In the small control and auxiliary contacts of a transfer switch, a cam opens each contact by pushing a brass bridge down against a spring of 3 to 4 N, and the part between cam and bridge, needed 18,000 times a year, must also insulate the 480 V bridge from the mechanism. Measured down from the cam's axis, the cam's base radius is 5.5 mm and its lobe 8.5 mm, a guide with a 4.2 mm bore starts at 9.5 or 10.3 mm and is at least 11 mm long, and the closed bridge's top face is at 27.4 mm. The bridge has a 2.5 mm hole, 1.6 mm deep with its collar, and must close fully on its spring alone, through 6,000 transfers.

The pin pushes with only a few newtons but has to insulate, so it is moulded in glass-filled PBT, lying down in its tool.

Its length decides whether the contact closes properly. From bridge to cam there are 27.4 − 5.5 = 21.9 mm; the pin is 21.2 mm long above its shoulder and stands 0.7 mm off the cam's base circle when the contact is closed. The spring's whole force then rests on the contacts, and the buttons can wear by 0.7 mm in all before the bridge hangs on the cam. The lobe still pushes it 8.5 − 5.5 − 0.7 = 2.3 mm, which opens a gap at both ends of the bridge.

At 4 mm diameter it slides in the 4.2 mm guide. Its top is rounded with a 1.8 mm radius, so the cam's flank can ride onto it.

Below the shoulder a pip 3 mm long and 2.59 mm thick is pressed into the bridge's 2.5 mm hole. It holds by that interference, without a further fastener, and the shoulder carries the push.

The part in CadQuery (millimetres):

```python
"""Push pin. Its shoulder, at the origin, bears on the bridge."""

import cadquery as cq

PLAY = 0.2
PLASTIC_PRESS = 0.09
CAM_BASE = 5.5
PIN_FREE = 0.7
CELL_FACE = 25.8
BUTTON = (3.5, 0.8)
PIP_D = 2.5
PUSH_PIN_D = 4
PIP_L = 3
BRIDGE_TOP = CELL_FACE + 2 * BUTTON[1]

pin = (
    cq.Workplane("XY")
    .circle(PUSH_PIN_D / 2)
    .extrude(BRIDGE_TOP - CAM_BASE - PIN_FREE)
    .faces(">Z")
    .edges()
    .fillet(PUSH_PIN_D / 2 - PLAY)
)
pip = cq.Workplane("XY").circle((PIP_D + PLASTIC_PRESS) / 2).extrude(-PIP_L)

result = pin.union(pip)
```
